Design the hollow output shaft that turns a robot's forearm with up to 90 N m while four cables of about 4 mm twist inside it. Along x from the elbow axis, a 50 x 62 x 5 seal runs at 92 to 97, an 18-tooth pinion of module 1.25 meshes at 121 to 132 from 67.5 mm away, a crossed roller bearing of 50 mm bore sits at 137 to 150 and a 50 mm seal sleeve follows to 170, where the forearm clamps both; its socket, 50 mm across and ending at 175.3, has six M5 threads and two 5 mm dowel holes on a 38 mm circle and a 26 mm cable bore. To take up play, a separate loose half-gear with a 55 mm bore covers the pinion from 121 to 125, with a hub that reaches back to 118, pushed by six springs of 41 N each, 6 mm across and 12.7 long, at radius 47. Yearly need: 400.

A centre distance of 67.5 mm sets 90 teeth. The springs press the two halves on opposite flanks, which adds 6 x 41 x 0.047 = 11.6 N m to the fixed half's load. At 90 N m its teeth carry 101.6/0.05625 = 1,810 N, and it is only 6 mm wide: about 540 MPa at the root in a peak. That calls for case-hardened 16MnCr5, so gear and shaft are one piece, turned, hobbed and hardened. The dowelled end stays soft.

The journals are ground to 50 mm, and a 57 mm shoulder at x 137 stops the bearing. The shaft ends at 175, 0.3 mm short of the socket's floor, so the screws clamp sleeve and bearing.

The bore is 26 mm. Screw holes on the 38 mm circle leave 3.25 mm of wall on both sides. They run the whole length, so the forearm is bolted from behind. Two dowels carry the torque, 2.4 kN each.

The loose half turns on a ground 55 mm seat behind a ring groove. Six pockets, 3.1 mm deep, hold half of each spring.

The model, in build123d:

```python
"""J4 spindle. Along z, which is the forearm's x."""

import math
from types import SimpleNamespace as Sizes
from build123d import *

def polar(radius, angle, centre=(0, 0)):
    return (centre[0] + radius * math.cos(math.radians(angle)), centre[1] + radius * math.sin(math.radians(angle)))


def circle_of(count, pcd, start=0, centre=(0, 0)):
    return [polar(pcd / 2, start + 360 * k / count, centre) for k in range(count)]


SLIP = 0.03  # off a pilot, H7/g6
SNUG = 0.008  # on a bearing seat, k5
LEAD = 0.5  # lead-in chamfer
BACKLASH = {1: 0.04, 1.25: 0.06, 1.5: 0.07, 2: 0.1}
TAKE_UP = Sizes(long=13, wide=6.2, deep=3.1, corner=2.5, wound=0.3)  # the springs' pockets
CLEAR = {2.5: 2.9, 3: 3.4, 4: 4.5, 5: 5.5, 6: 6.6, 8: 9, 10: 11, 16: 18}
CIRCLIPS = {22: Sizes(kind="DIN 471", root=21, groove=1.3, thick=1.2, d=26.6), 34: Sizes(kind="DIN 471", root=32.3, groove=1.6, thick=1.5, d=39.9),  # by shaft
            48: Sizes(kind="DIN 471", root=45.5, groove=1.85, thick=1.75, d=55.5), 55: Sizes(kind="SW", root=53.8, groove=1.6, thick=1.5, d=58.4)}  # SW: a plain snap ring, without lugs
CASE = Sizes(motor=82, back=86, floor=98, joint=112, roof=137, front=152, step=(90, 155), nose=(78, 161), seat=140)
J4_BEARING = Sizes(number="RE5013", proud=0.15, shoulders=(57, 72), sleeve=(55, 20), gap=0.3)
J4_STAGES = [(1, 21, 69), (1, 18, 70), (1.25, 18, 90)]  # module, pinion, wheel
SPINDLE = Sizes(d=50, collar=55, bore=26, x=(88, 175), land=104, gear=(121, 131), screws=circle_of(6, 38, 30), pins=circle_of(2, 38), rear_seal=(50, 62, 5), front_seal=(55, 68, 8))
J4_TAKE_UP = Sizes(module=J4_STAGES[2][0], teeth=J4_STAGES[2][2], seat=SPINDLE.collar, split=125, back=118, hub=103, spring="Take-up spring", springs=6, r=47)  # the springs give 11.6 N m


def flat(edges):
    return Face(Wire(edges))


def polygon(corners, radius=0):
    """Corners (u, v) or (u, v, radius), rounded."""
    edges, ends = [], []
    for before, here, after in zip(corners[-1:] + corners[:-1], corners, corners[1:] + corners[:1]):
        r, point = here[2] if len(here) > 2 else radius, Vector(*here[:2])
        back, on = ((Vector(*p[:2]) - point).normalized() for p in (before, after))
        half = math.radians(back.get_angle(on)) / 2
        ends.append((point + back * r / math.tan(half), point + on * r / math.tan(half)))
        if r:
            edges.append(Edge.make_three_point_arc(ends[-1][0], point + (back + on).normalized() * (r / math.sin(half) - r), ends[-1][1]))
    lines = [Edge.make_line(a[1], b[0]) for a, b in zip(ends, ends[1:] + ends[:1]) if (a[1] - b[0]).length > 1e-6]
    return flat(edges + lines)


def oblong(u0, u1, v0, v1, radius=0):
    return polygon([(u0, v0), (u1, v0), (u1, v1), (u0, v1)], radius)


def centred(wide, high, radius=0, centre=(0, 0)):
    return Pos(*centre) * oblong(-wide / 2, wide / 2, -high / 2, high / 2, radius)


def gear_outline(module, teeth):
    """Involute teeth, 20 degrees, with a gap on +x."""
    pitch, pressure = module * teeth / 2, math.radians(20)
    base, root, tip = pitch * math.cos(pressure), pitch - 1.25 * module, pitch + module
    involute = lambda r: math.tan(a := math.acos(min(base / r, 1))) - a
    half_gap = lambda r: math.degrees((math.pi * module / 2 + BACKLASH[module]) / (2 * pitch) + involute(r) - involute(pitch))
    start = max(base, root + 0.4 * module)
    flank = [(r, half_gap(r)) for r in (start, (start + tip) / 2, tip)]
    floor = half_gap(start) - math.degrees(0.25 * module / root)
    edges = []
    for k in range(teeth):
        gap, following = 360 * k / teeth, 360 * (k + 1) / teeth
        rise, fall = [polar(r, gap + a) for r, a in flank], [polar(r, following - a) for r, a in flank[::-1]]
        edges += [Edge.make_line(polar(root, gap - floor), polar(root, gap + floor)), Edge.make_line(polar(root, gap + floor), rise[0]), Edge.make_three_point_arc(*rise),
                  Edge.make_three_point_arc(rise[2], polar(tip, (gap + following) / 2), fall[0]), Edge.make_three_point_arc(*fall), Edge.make_line(fall[2], polar(root, following - floor))]
    return flat(edges)


WAYS = {"+x": (1, 0, 0), "-x": (-1, 0, 0), "+y": (0, 1, 0), "-y": (0, -1, 0), "+z": (0, 0, 1), "-z": (0, 0, -1)}
CUT = Mode.SUBTRACT


def across(axis, level):
    """The sketch plane across an axis: its (u, v) are (y, z), (x, z) or (x, y)."""
    return {"x": Plane.YZ.offset(level), "y": Plane.XZ.offset(-level), "z": Plane.XY.offset(level)}[axis]


def on(way, level, spots=((0, 0),)):
    """Places on a face that looks this way; their z points out of the metal."""
    plane = across(way[1], level)
    return [Location(Plane(plane.from_local_coords(spot), plane.x_dir, WAYS[way])) for spot in spots]


def prism(sketch, axis, start, end, draft=0, edge=0):
    """A sketch drawn from one level to another, narrowing by the draft, its far edge rounded."""
    face, way = across(axis, start) * sketch, Vector(WAYS["+" + axis]) * (end - start)
    face = face if face.normal_at().dot(way) > 0 else -face
    solid = Solid.extrude_taper(face, way, draft) if draft else Solid.extrude(face, way)
    return solid.fillet(edge, solid.faces().sort_by(Axis((0, 0, 0), way))[-1].edges()) if edge else solid


def pad(*sizes, **more):
    add(prism(*sizes, **more))


def pocket(*sizes, **more):
    add(prism(*sizes, **more), mode=CUT)


def spun(outline):
    """An outline of (radius, z), turned about z."""
    return Solid.revolve(Plane.XZ * polygon([p for p, q in zip(outline, outline[1:] + outline[:1]) if math.dist(p, q) > 1e-6]), 360, Axis.Z)


def tube_of(inner, outer, start, end):
    return spun([(inner / 2, start), (outer / 2, start), (outer / 2, end), (inner / 2, end)])


def turned(start, *steps, lead=LEAD):
    """A shaft along z from steps (diameter, z at its end); outer corners are chamfered."""
    outline, radii = [(0, start)], [0] + [d / 2 for d, _ in steps] + [0]
    for k, ((d, end), begin) in enumerate(zip(steps, [start] + [z for _, z in steps])):
        first, last = (min(lead, max(d / 2 - radii[k + n], 0) / 2, (end - begin) / 3) for n in (0, 2))
        outline += [(d / 2 - first, begin), (d / 2, begin + first), (d / 2, end - last), (d / 2 - last, end)]
    return spun(outline + [(0, steps[-1][1])])


def bore(places, *steps, lead=0, clear=0):
    """Holes from steps (diameter, depth at its end); lead chamfers each mouth, clear cuts so far above the face."""
    outline = [(0, clear), (steps[0][0] / 2 + lead, clear)]
    for k, ((d, end), begin) in enumerate(zip(steps, [0] + [z for _, z in steps])):
        mouth = lead if k == 0 or (k < len(steps) - 1 and steps[k - 1][0] - d > 4 * lead and end - begin > 4 * lead) else 0
        outline += [(d / 2 + mouth, -begin), (d / 2, -begin - mouth), (d / 2, -end)]
    cutter = spun(outline + [(0, -steps[-1][1])])
    add([cutter.moved(place) for place in places], mode=CUT)


def clip_groove(seat, level, way):
    """A circlip's groove in a seat, from the face that it holds: root, outside, and both ends."""
    size = CIRCLIPS[round(seat)]
    return size.root, seat, sorted((level, level + way * size.groove))


def cut_clip_groove(*place):
    root, outside, ends = clip_groove(*place)
    add(tube_of(root, outside + 1, *ends), mode=CUT)


def teeth_on(module, teeth, start, end):
    pad(gear_outline(module, teeth), "z", start, end)


def taken_up(wheel):
    """The angle between the two halves of a split wheel, when both touch the pinion."""
    return math.degrees(4 * BACKLASH[wheel.module] / (wheel.module * wheel.teeth))


def spring_angles(wheel, loose=False):
    """The loose half's pockets lag its teeth by the mesh's play and the springs' wind."""
    lag = taken_up(wheel) + math.degrees(TAKE_UP.wound / wheel.r) if loose else 0
    return [360 * k / wheel.springs - lag for k in range(wheel.springs)]


def spring_pockets(wheel, loose=False, radius=0):
    return [Rot(0, 0, angle) * centred(TAKE_UP.wide, TAKE_UP.long, radius, (wheel.r, 0)) for angle in spring_angles(wheel, loose)]


def cut_spring_pockets(wheel, way, loose=False):
    """In the face of one half that looks this way; drilled corners let the springs seat flat."""
    for sketch in spring_pockets(wheel, loose):
        bore(on(way, wheel.split, [(corner.X, corner.Y) for corner in sketch.vertices()]), (TAKE_UP.corner, TAKE_UP.deep))
        pocket(sketch, "z", wheel.split, wheel.split - int(way[0] + "1") * TAKE_UP.deep)


(start, end), wheel = SPINDLE.x, J4_TAKE_UP
with BuildPart() as spindle:
    add(turned(start, (SPINDLE.d + SNUG, SPINDLE.land), (wheel.seat - SLIP, wheel.split + 1), (J4_BEARING.shoulders[0], CASE.roof), (SPINDLE.d + SNUG, end)))
    teeth_on(wheel.module, wheel.teeth, wheel.split, SPINDLE.gear[1])
    cut_spring_pockets(wheel, "-z")
    cut_clip_groove(wheel.seat, wheel.back, -1)
    bore(on("+z", end), (SPINDLE.bore, end - start), lead=1)
    bore(on("-z", start), (SPINDLE.bore, 2), lead=1)
    bore(on("+z", end, SPINDLE.screws), (CLEAR[5], end - start))
    bore(on("+z", end, SPINDLE.pins), (5, 6.5))

result = spindle.part
```
